When a freezer's ethane stage stops and warms up, its gas spreads into an expansion tank and stands at about 8 bar; this line joins the tank to the compressor's suction side and must let the gas back only slowly, so that the starting compressor isn't overloaded. From the cabinet's centre line, the base's front wall and the floor, the tee on the compressor opens upward at 10 mm right, 580 mm back and 166 mm up, and the tank's port opens upward at 160 mm left, 738 mm back and 150 mm up, both taking 8 mm of tube in a 2.6 mm bore. The compressor shakes by about 1 mm on its rubber mounts, its shell reaches 35 mm left and its relay box 700 mm back, the rear cover is 798 mm back, and 2,000 lines are made a year.

The line has to throttle the gas and also give way to a shaking compressor. Copper capillary tube does both: it is 2.5 mm outside, which fits the sockets, and has a 0.6 mm bore. How fast the tank empties through it is to be tested. A CNC bender forms it, about 400 mm long.

It rises from the tee to 190 mm, runs back, then left behind the relay box, and drops into the tank's port. At 738 mm back it clears the relay box by about 37 mm.

The thin tube bends easily. If its 158 mm leg alone took 1 mm of sideways travel, the stress would be 3 × 120,000 × 2.5 × 1 / 158² = 36 MPa. An 8 mm tube on the same route would see more than three times as much. The bend radius is 8 mm, and both ends keep a straight length for the sockets.

CAD program (build123d, mm):

```python
"""Tank line."""

from build123d import *

SOCKET = 8
TANK_AT = (-230, 738)
TANK_PORT = (70, 150)
TEE_X = 10
TANK_LINE = 2.5, 0.95, 8, [(TEE_X, 580, 158), (TEE_X, 580, 190), (TEE_X, TANK_AT[1], 190), (TANK_AT[0] + TANK_PORT[0], TANK_AT[1], 190), (TANK_AT[0] + TANK_PORT[0], TANK_AT[1], TANK_PORT[1] - SOCKET)]
CUT = Mode.SUBTRACT


def pipe(d, wall, radius, corners):
    with BuildPart() as tube:
        with BuildLine() as path:
            FilletPolyline(*corners, radius=radius)
        with BuildSketch(Plane(corners[0], z_dir=Vector(corners[1]) - Vector(corners[0]))):
            Circle(d / 2)
            if wall:
                Circle(d / 2 - wall, mode=CUT)
        sweep(path=path.line)
    return tube.part


result = pipe(*TANK_LINE)
```
